Four screws hold the drone's carbon pusher propeller to the engine. Their heads must not sink into the laminate, so something has to lie between.

The propeller's hub is 44 mm in diameter and 18 mm thick, with a 10 mm bore. The screws are M4 × 30 cap screws with 7 mm heads, on a 29 mm circle, and the crankshaft's threads are 12 mm deep.

The engine gives up to 5.5 N m at 7,500 rpm, and the joint carries it by friction, so the clamping must last through heat, vibration and salt air. Balance matters at that speed. One per aircraft: 40 a year.

A single ring under all four heads spreads the clamping over the hub's face, where four loose washers would each press on a small patch of laminate. It is a flat shape with holes, so it is laser-cut from 2 mm sheet.

The sheet is 316 stainless steel, which stands contact with carbon. Bare 6061 aluminium would miss the need for salt air: it corrodes against carbon laminate, and the clamping goes with it. The steel ring weighs 19 g, where an aluminium one would weigh 6 g.

The ring is 41 mm across. That carries it 2.5 mm past the screw heads, and keeps it 1.5 mm inside the hub's edge so that nothing sticks out. The middle hole is 10 mm, like the hub's bore.

The thickness also has to suit the screw. With 2 mm of ring and 18 mm of hub, an M4 × 30 reaches 10 mm into the crankshaft, and does not bottom in 12 mm.

The four holes are 4.5 mm, the normal clearance, and evenly spaced. The ring is symmetrical, so it adds no imbalance while it is centred. The holes' clearance lets it sit 0.25 mm off, and 19 g of steel would then pull with about 3 N at 7,500 rpm. So a 9.9 mm pin through the ring into the hub's bore, where the crankshaft's spigot leaves it 4 mm, centres the ring within 0.1 mm of the bore while the screws are tightened, and is then taken out. The bore can itself sit 0.05 mm off on the 9.9 mm spigot, so the ring is at most 0.15 mm off the shaft's axis. That leaves a pull of up to about 1.8 N.

CAD program (CadQuery, mm):

```python
"""Pusher washer."""

import cadquery as cq

CLEAR = {2.2: 2.4, 3: 3.4, 4: 4.5, 5: 5.5, 6: 6.6}  # clearance holes, ISO 273 medium
HUB_WASHER = 2  # 316 stainless steel sheet, which stands contact with carbon
PUSHER_PCD = 29

pcd = PUSHER_PCD
hole = CLEAR[4]

washer = (
    cq.Workplane("XY")
    .circle(pcd / 2 + 6)
    .circle(5)
    .extrude(HUB_WASHER)
    .faces(">Z")
    .workplane(origin=(0, 0, HUB_WASHER))
    .polarArray(pcd / 2, 45, 360, 4)
    .hole(hole)
)

result = washer
```
